Design the short posts that carry the top frame of a palletizer, 48 a year at four a machine.

Each stands on a 12 mm cap plate, flush with the tower's front or rear face. An 80 mm square rail lies across its top, with its underside 120 mm above the cap. On the right-hand pair a second 80 mm square rail butts against the inner side, with its centre 80 mm above the cap.

The frame and a sheet-handling unit put at most about 1 kN on one post. When that unit is stopped, it pushes sideways with up to 0.75 kN, 160 mm above the cap. All joints are welded, and the area gets wet.

Both rails are 80 mm square, so the upright takes the same section: tube 80 x 80 x 3 in stainless 304, sawn square to 120 mm. The faces then line up. The tubes' edges are rounded to 4.5 mm, which leaves flats 71 mm wide. The side rail's top and bottom walls meet the upright's flat, and its side walls meet the rounded edges. The top rail sits on the upright's left and right walls, and its own rounded edges lie over the front and rear ones. Along the rounded edges the weld has to fill a groove that opens to 4.5 mm at the outside.

Strength decides nothing here. If one upright took the whole sideways push, it would bend with 750 N x 160 mm = 120 N m. On about 22,000 mm³ that is 5.5 MPa. A smaller tube would hold as well, but the side rail would overhang it and could not be welded along its edges.

The cap and the top rail close both ends, so the tube needs no lids and no holes. One plain length serves all four corners.

The model, in CadQuery:

```python
"""Top upright."""

import cadquery as cq

SIZE = 80
WALL = 3
CORNER = 4.5

HEIGHT = 3220
HEADER_TOP = 3020
TOP_UPRIGHT_L = HEIGHT - SIZE - HEADER_TOP

bore = (
    cq.Workplane("XY")
    .rect(SIZE - 2 * WALL, SIZE - 2 * WALL)
    .extrude(TOP_UPRIGHT_L)
    .edges("|Z")
    .fillet(CORNER - WALL)
)

result = (
    cq.Workplane("XY")
    .rect(SIZE, SIZE)
    .extrude(TOP_UPRIGHT_L)
    .edges("|Z")
    .fillet(CORNER)
    .cut(bore)
)
```
